Please design the piece that clamps a fibre cord's aramid yarn onto a metal tube at the back of a plug. All the cord's pull, 44 N, passes through this grip.

Measure x from the sleeve's front end, in mm. The tube is 2.8 across and ends at x 4.8. It has two grooves, 2.4 across and 1.0 wide, starting at x 1.4 and x 3.0. From x 4.0 to its end it has a straight knurl, 0.1 deep, whose crests rise 0.1 above the 2.8. The yarn lies round it and is 0.05 thick when pressed. A plastic body stands 0.2 in front of x 0. Afterwards a tube with a 0.15 wall is shrunk over the sleeve, and a clip with a 4.57 square pocket must still pass over both. The yarn must not be cut. Yearly need: 800,000.

The grip has to be closed after the yarn is in place, so the sleeve starts as a loose ring and is squeezed down. Aluminium 3003-H14 is soft enough for that. It is sawn from tube and deburred, because a sharp end would cut the yarn.

The shape here is the crimped one. The bore is 2.9 mm, which is the tube plus yarn on both sides. The knurl's crests stand at 3.0 mm and are not allowed for in this shape: they will press the yarn up to 0.1 mm into the soft sleeve. They run along the yarn, not across it. Two beads are pressed into the grooves, nominally to their 2.4 mm floor, though the yarn will hold them slightly off it. So a pull has to drag the yarn round corners and not just along a smooth cylinder. Their flanks slope over 0.3 mm.

The wall is 0.3 mm. Its section is smallest in the beads, about 2.5 mm², so 44 N would give only 17 MPa. The outside comes to 3.5 mm, or 3.8 mm with the shrunk tube, and the clip passes. Over the knurl it may be up to 0.2 mm more, which still passes. A length of 4.8 mm covers both grooves and ends flush with the tube.

The part in OpenSCAD (millimetres):

```openscad
// Crimp sleeve.

$fn = 96;

REAR_END = 20.4;
INSERT_X = 16.4;
INSERT_L = 9.0;
INSERT_D = 2.8;
GROOVE_D = 2.4;
GROOVE_W = 1.0;
KEY_GROOVES = [0.8, 2.4];
YARN_GROOVES = [for (i = [len(KEY_GROOVES) - 1 : -1 : 0]) INSERT_L - GROOVE_W - KEY_GROOVES[i]];
SLEEVE_X = REAR_END + 0.2;
SLEEVE_WALL = 0.3;
YARN = 0.05;
CRIMP_END = INSERT_X + INSERT_L;

// The solid of an outline of [x, diameter] turned about X.
module revolved(outline) {
    rotate([0, 90, 0])
        rotate_extrude()
            polygon([for (p = outline) [p[1] / 2, p[0]]]);
}

module tube(inside, wall) {
    revolved(concat(
        inside,
        [for (i = [len(inside) - 1 : -1 : 0]) inside[i] + [0, 2 * wall]]
    ));
}

// The sleeve's bore on the yarn, from start to its end as [x, diameter]: beads are pressed into the insert's grooves.
function crimped(start) =
    let (
        land = INSERT_D + 2 * YARN,
        bead = [[0, land], [0.3, GROOVE_D], [GROOVE_W - 0.3, GROOVE_D], [GROOVE_W, land]],
        beads = [for (groove = YARN_GROOVES, p = bead) [INSERT_X - start + groove + p[0], p[1]]]
    )
    concat([[0, land]], beads, [[CRIMP_END - start, land]]);

tube(crimped(SLEEVE_X), SLEEVE_WALL);
```
